A servo opens the lower jaw of an animatronic head through a wire link. Missing is the lever on the jaw's side; 20 a year.

The jaw's hinge sleeve, of steel, is 6 mm in diameter and ends in a spigot 3.92 mm across and 1 mm long, on which the lever is soldered. A hub turns 0.2 mm beyond the spigot's end. The link is 1.0 mm wire with a square end that turns in the lever and is held by a 2.4 mm keeper. The servo's arm has its hole at 11.2 mm radius. With the jaw shut, this arm and the lever stand parallel, and the link runs 22° off square to both.

The jaw must swing 20° for about 22° at the servo. The clearances at the link's two ends add up to 0.15 mm and should show as less than 0.75° at the jaw. When the jaw jams, the link pulls with 13.4 N square to the lever.

Play sets the length. It shows most with the jaw shut, where the link acts on only cos 22° = 0.93 of the lever's length. For 0.15 mm to stay under 0.75° there, the hole must be at least 12.4 mm from the axis. At 12.5 mm it is 0.74°, and the ratio to the servo's arm is 12.5 / 11.2 = 1.12, so 20° at the jaw takes the 22° allowed.

The lever is cut from 1 mm mild steel, as thick as the spigot is long, so it ends flush and keeps clear of the hub. Steel solders to the sleeve.

Round the 4.0 mm spigot hole it is 6.2 mm wide, a little over the sleeve's shoulder. The arm tapers from 4 to 3.2 mm. Just outside the ring, 13.4 N makes 127 N mm on a section 3.8 mm deep: 53 MPa.

The link's hole is 1.05 mm, free to turn with little shake. Both holes are drilled, because their fit matters more than the outline's.

The model, in FreeCAD:

```python
"""Jaw lever."""

import FreeCAD as App
import Part
from FreeCAD import Vector

THIN = 1
WIRE_HOLE = 1.05
SPIGOT_D = 4
JAW_LEVER_L = 12.5
LEVER_D = 6.2
LEVER_TIP = 3.2
length = JAW_LEVER_L

z = -THIN / 2

# Tapered arm with its round tip
bottom_left = Vector(0, -2, z)
bottom_right = Vector(length, -LEVER_TIP / 2, z)
tip = Vector(length + LEVER_TIP / 2, 0, z)
top_right = Vector(length, LEVER_TIP / 2, z)
top_left = Vector(0, 2, z)
profile = Part.Wire([
    Part.LineSegment(bottom_left, bottom_right).toShape(),
    Part.Arc(bottom_right, tip, top_right).toShape(),
    Part.LineSegment(top_right, top_left).toShape(),
    Part.LineSegment(top_left, bottom_left).toShape(),
])
arm = Part.Face(profile).extrude(Vector(0, 0, THIN))

lever = Part.makeCylinder(LEVER_D / 2, THIN, Vector(0, 0, z))
lever = lever.fuse(arm).removeSplitter()

# Spigot and wire holes
lever = lever.cut(Part.makeCylinder(SPIGOT_D / 2, THIN, Vector(0, 0, z)))
lever = lever.cut(Part.makeCylinder(WIRE_HOLE / 2, THIN, Vector(length, 0, z)))

result = lever
Part.show(result)
```
